The mount holds one gearmotor on the flat deck of a ball-balancing robot. Datum: the robot's axis and the deck's top face, x outward along the drive.

- The shaft slopes down and outward at 45°. It crosses the gearbox's front face at x 96.7, 11.9 mm above the deck.
- Gearbox: 36.8 mm across, 24 mm long, its axis 7 mm from the shaft on the side away from the deck. Front boss on the shaft: 12 mm across, 6.5 mm high.
- Six M3 threads on a 31 mm circle round the gearbox's axis, the first 30° from the line to the shaft; screws may enter 3 mm at most.
- Deck: M4 screws rise 7 mm above it at (68, ±25) and (79, ±13).
- A turning hub starts 9.7 mm in front of the gearbox's face.
- A board tray reaches x 52.
- Peak torque on the shaft: 2.45 N m.
- 150 a year.

A socket leaning at 45° on a flat foot is awkward to mill but easy to print. Standing on its foot, the PETG mount needs no supports: its walls and socket lean no further than 45°, and only the small roofs of the insert holes are bridged.

The front wall is 3.5 mm thick. An M3 × 6 screw then enters the gearbox by 2.5 mm, safely under 3 mm. The 12.3 mm hole for the off-centre boss keys the gearbox against turning. The socket has 0.3 mm of play on the diameter, a wall of about 4 mm, and runs 27.5 mm deep, past the gearbox's end.

The sides flare by 15° toward the deck, which makes room for the inner screws. At peak torque 1.73 N m tips the mount sideways, and that pair, 50 mm apart, takes it with 35 N.

Threads in PETG would wear, so each M4 screw gets a brass heat-set insert in a 5.6 mm hole, 9.5 mm deep. The heel is cut off at x 62, clear of the tray.

The part in build123d (millimetres):

```python
"""Motor mount. Origin on the robot's axis at the base deck's top face, the drive along x."""

from math import cos, radians, sin, tan
from build123d import *

UP = (Align.CENTER, Align.CENTER, Align.MIN)
DOWN = (Align.CENTER, Align.CENTER, Align.MAX)
M3_CLEAR = 3.4
TILT = 45
WHEEL_R, WHEEL_Z = 120, 39.6  # wheel centres, from the robot's axis and from the table
MOTOR_FACE = 33  # from the wheel's centre along the shaft, alike on all three drives
DECK_T = 4
BASE_Z = 47
FLOOR_Z = BASE_Z + DECK_T
GEARBOX_D = 36.8
GEARBOX_OFF = 7
GEARBOX_RING = 31
BOSS_D = 12
MOUNT_R, MOUNT_T, MOUNT_FLARE = 22.5, 31, 15
MOUNT_WALL = 3.5  # keeps the motor screws' tips within the 3 mm that the 37D gearbox lets them enter
MOUNT_HEEL, MOUNT_CORNER, MOUNT_CHAMFER, MOUNT_PLAY = 62, 7, 1.5, 0.3
MOUNT_SCREWS = ((68, -25), (68, 25), (79, -13), (79, 13))
INSERT_L = 8
INSERT_HOLE, INSERT_ROOM, INSERT_LEAD_IN = 5.6, 1.5, 0.4  # the teeth melt 0.35 a side into its wall

lean, flare, skirt = radians(TILT), radians(MOUNT_FLARE), 60
face = Plane((WHEEL_R - MOTOR_FACE * sin(lean), 0, WHEEL_Z + MOTOR_FACE * cos(lean) - FLOOR_Z), (cos(lean), 0, sin(lean)), (-sin(lean), 0, cos(lean)))
x, y = GEARBOX_OFF + MOUNT_R * sin(flare), MOUNT_R * cos(flare)
foot = (x - skirt, y + skirt * tan(flare))
with BuildPart() as mount:
    with BuildSketch(face.offset(-MOUNT_WALL)):
        with BuildLine():
            ThreePointArc((x, -y), (GEARBOX_OFF + MOUNT_R, 0), (x, y))
            Polyline((x, y), foot, (foot[0], -foot[1]), (x, -y))
        make_face()
    extrude(amount=MOUNT_T)
    split(bisect_by=Plane.YZ.offset(MOUNT_HEEL))
    split(bisect_by=Plane.XY.offset(-2 * MOUNT_CORNER))
    heel = mount.faces().sort_by(Axis.X)[0]
    fillet([heel.edges().sort_by(Axis.Y)[k] for k in (0, -1)], MOUNT_CORNER)
    rims = mount.faces().filter_by(face).edges()
    chamfer(rims.filter_by(lambda edge: edge.bounding_box().max.Z > 0), MOUNT_CHAMFER)
    split(bisect_by=Plane.XY)
    with Locations(face):
        Cylinder((BOSS_D + MOUNT_PLAY) / 2, MOUNT_WALL, align=DOWN, mode=Mode.SUBTRACT)
        with Locations((GEARBOX_OFF, 0)):
            socket_r, socket_l = (GEARBOX_D + MOUNT_PLAY) / 2, MOUNT_T - MOUNT_WALL
            Cylinder(socket_r, socket_l, align=UP, mode=Mode.SUBTRACT)
            with Locations((0, 0, socket_l)):
                Cone(socket_r, socket_r + 0.6, 0.6, align=DOWN, mode=Mode.SUBTRACT)  # lead-in
            with PolarLocations(GEARBOX_RING / 2, 6, 30):
                Cylinder(M3_CLEAR / 2, MOUNT_WALL, align=DOWN, mode=Mode.SUBTRACT)
    with Locations(*MOUNT_SCREWS):
        Cylinder(INSERT_HOLE / 2, INSERT_L + INSERT_ROOM, align=UP, mode=Mode.SUBTRACT)
        Cone(INSERT_HOLE / 2 + INSERT_LEAD_IN, INSERT_HOLE / 2, INSERT_LEAD_IN, align=UP, mode=Mode.SUBTRACT)

result = mount.part
```
